This shaft turns a crawler's camera pod and carries one side of it. Distances run outward from the inner face of the fork's cheek; the pod lies on the minus side.
- Pod: flat at -0.5 mm; bore 10 mm, with a 0.5 mm chamfer at its mouth, down to -6 mm, where an open room begins. In it a 4 mm pin crosses the bore's axis at -9.5 mm and must turn with the shaft. The shaft is plugged in from outside, and this joint must be gas-tight.
- Cheek's bush: a PTFE seal for a 14 mm shaft at 0.8 to 3 mm, a thrust face at 4.8 mm, then a 10 mm bore to 7 mm. The seal is slid on over the shaft's outer end.
- Gear: 3.5 mm wide from 7.1 mm, on a tolerance ring 8 x 9 x 3.2 mm that slips at 0.6 N m.
- Fall on the pod: 400 N along the axis or 200 N across it.
- Water at 1 bar on the seal; 150 a year.

A PTFE seal wants a hard, smooth shaft that doesn't rust, so this is 420 stainless: turned and slotted soft, then hardened, and ground on its land and fits.

The diameters fall outward from the 14 mm land, so bush, ring and gear all go on from the outer end. A taper from 14 to 12.8 mm eases the seal on. It ends in the thrust shoulder at 4.7 mm, with 0.1 mm of play. The journal is 9.96 mm, and the gear's seat 8 mm.

The inner spigot is 9.96 mm, with a groove for a 1 mm O-ring. The slot in its end is 4.04 mm wide and 4 mm deep. It straddles the pin and stops 0.5 mm short of it, so the shaft plugs in without screws.

The shaft is solid. The clutch's 0.6 N m twists the 8 mm end with 6 MPa, and 200 N bends the O-ring groove's 8.44 mm core with about 32 MPa.

The part in build123d (millimetres):

```python
"""Drive trunnion."""

from build123d import *

GROOVE = {1: (1.5, 0.78), 1.5: (2, 1.15), 2: (2.5, 1.55)}            # seal cord: groove width and depth
LEAD, EDGE = 0.5, 0.3                                                # fillet at the spigot's shoulder, broken edge
PLAY = 0.04
END_PLAY = 0.1
SMALL_W = 3.5
TILT_CLUTCH = (8, 9, 3.2)
FORK_X = 25.5
TILT_GEAR_AT = 7.1
TILT_BUSH = (10, 24, 7)
TILT_SEAL = (14, 18.9, 2.2)
TILT_SEAL_AT = 0.8
TILT_SEAL_LEAD = (1.2, 1.1)
POD_X = 25
TRUNNION_D = 10
TRUNNION_IN = 10.5
DRIVE_PIN = (4, 24)
DRIVE_SLOT = 4
TRUNNION_RING_AT = -3.5


def section(*points):
    """The half section of a round piece, from corners (diameter, z) or (diameter, z, fillet)."""
    return rounded([(d / 2, z, sum(r)) for d, z, *r in points], Plane.XZ)


def groove_section(d0, d1, z0, width):
    return section((d0, z0), (d1, z0), (d1, z0 + width), (d0, z0 + width))


def shaft_groove(bore, z0, cord=1.5):
    """The groove for an O-ring that seals in a bore."""
    return groove_section(bore - 2 * GROOVE[cord][1], bore + 1, z0, GROOVE[cord][0])


def rounded(corners, plane=Plane.XY):
    """A face through corners (u, v, radius)."""
    with BuildSketch(plane) as sketch:
        Polygon(*[c[:2] for c in corners], align=None)
        for u, v, r in corners:
            if r:
                fillet(sketch.vertices().sort_by_distance((u, v, 0))[0], r)
    return sketch.sketch


TRUNNION_SHOULDER, TRUNNION_TIP, TRUNNION_LAND_END = POD_X - FORK_X + END_PLAY, POD_X - FORK_X - TRUNNION_IN, TILT_SEAL_AT + TILT_SEAL[2] + 0.6
THRUST_AT, TRUNNION_JOURNAL, TRUNNION_END = TRUNNION_LAND_END + TILT_SEAL_LEAD[1], TILT_BUSH[0] - PLAY, TILT_GEAR_AT + SMALL_W
TRUNNION_SPIGOT = TRUNNION_D - PLAY


def trunnion(bore, *end):
    """The spigot plugs into the pod on an O-ring, and the slot in it straddles a pin there, so that both turn as one. z = 0 is the cheek's face."""
    spigot, land = TRUNNION_SPIGOT, TILT_SEAL[0]
    with BuildPart() as part:
        revolve(section((bore, TRUNNION_TIP), (spigot - 2 * EDGE, TRUNNION_TIP), (spigot, TRUNNION_TIP + EDGE), (spigot, TRUNNION_SHOULDER, LEAD), (land, TRUNNION_SHOULDER),
                        (land, TRUNNION_LAND_END), (land - TILT_SEAL_LEAD[0], THRUST_AT), (TRUNNION_JOURNAL, THRUST_AT), (TRUNNION_JOURNAL, TILT_GEAR_AT - 0.2),
                        (TRUNNION_JOURNAL - 0.4, TILT_GEAR_AT), *end), Axis.Z)
        with Locations((0, 0, TRUNNION_TIP)):
            Box(TRUNNION_D, DRIVE_PIN[0] + PLAY, DRIVE_SLOT, align=(Align.CENTER, Align.CENTER, Align.MIN), mode=Mode.SUBTRACT)
        revolve(shaft_groove(TRUNNION_D, TRUNNION_RING_AT, 1), Axis.Z, mode=Mode.SUBTRACT)
    return part.part


d = TILT_CLUTCH[0]

result = trunnion(0, (d, TILT_GEAR_AT), (d, TRUNNION_END - EDGE), (d - 2 * EDGE, TRUNNION_END), (0, TRUNNION_END))
```
